- The link between shoulder and elbow of a rover's arm, one a year. It also carries the arm's cables inside.
- Datum: shoulder axis, z along the arm, x to the left.
- Shoulder fork: a round socket, 35.125 mm bore, from z = 88 to 122.
- Elbow head: a round plug, 30.5 mm across and 40 mm long, entering from z = 430, where its collar stops the link.
- A cable sleeve, 13 mm thick, comes in from the left at z = 150 through a separate guide collar that sits on the fork. A 9 mm bundle goes on to the elbow.
- A push rod and its pin move alongside and come no nearer than 26 mm to the axis.
- Loads: about 95 N m in the vertical plane at full reach; 190 N m sideways when the base drive gives its peak.
- Outdoor use. Low mass matters, since the shoulder lifts it.

Socket and plug leave room for a drawn tube of 34.925 × 2.1 mm, sawn to 342 mm. I take 6061-T6 and bond both ends with epoxy: welding would soften the metal just where the bending is greatest.

The weak section is the cable port, a 14 mm hole in the left wall at z = 150. Sideways bending pulls straight across it. Net of the hole the second moment is about 20,300 mm⁴, so 190 N m gives some 175 MPa, and more at the hole's edge. The alloy yields at about 240 MPa, so this serves for rare peaks but not as a steady load. In the vertical plane the port lies near the neutral axis.

Cross holes for M5 at z = 104 and 410 set the ends' angles and back the glue. The lower pair lies front and back, the upper one left and right. A 3.4 mm hole in front, at z = 146, pins the guide collar.

The model, in CadQuery:

```python
"""Upper arm tube."""

import cadquery as cq

CLEAR = {2: 2.4, 3: 3.4, 4: 4.5, 5: 5.5, 6: 6.6, 8: 9.0, 10: 10.5}
UPPER_L = 470
FORK_ARCH = 82
FORK_TOP = 122
FORK_BOLT = 104
ARM_TUBE = 34.925
ARM_WALL = 2.1
TUBE_PORT = 14
COLLAR_PORT = 28
COLLAR_SCREW = 24
HEAD_DROP = 40
HEAD_SCREW = 20

TUBE_FOOT = FORK_ARCH + 6

end = UPPER_L - HEAD_DROP
front = cq.Workplane("XZ", origin=(0, -ARM_TUBE / 2, 0))
side = cq.Workplane("YZ", origin=(ARM_TUBE / 2, 0, 0))

tube = (
    cq.Workplane("XY", origin=(0, 0, TUBE_FOOT))
    .circle(ARM_TUBE / 2)
    .circle(ARM_TUBE / 2 - ARM_WALL)
    .extrude(end - TUBE_FOOT)
    .copyWorkplane(front)
    .pushPoints([(0, FORK_BOLT)])
    .hole(CLEAR[5], ARM_TUBE)
    .copyWorkplane(front)
    .pushPoints([(0, FORK_TOP + COLLAR_SCREW)])
    .hole(CLEAR[3], 5)
    .copyWorkplane(side)
    .pushPoints([(0, FORK_TOP + COLLAR_PORT)])
    .hole(TUBE_PORT, 8)
    .copyWorkplane(side)
    .pushPoints([(0, end - HEAD_SCREW)])
    .hole(CLEAR[5], ARM_TUBE)
)

result = tube
```
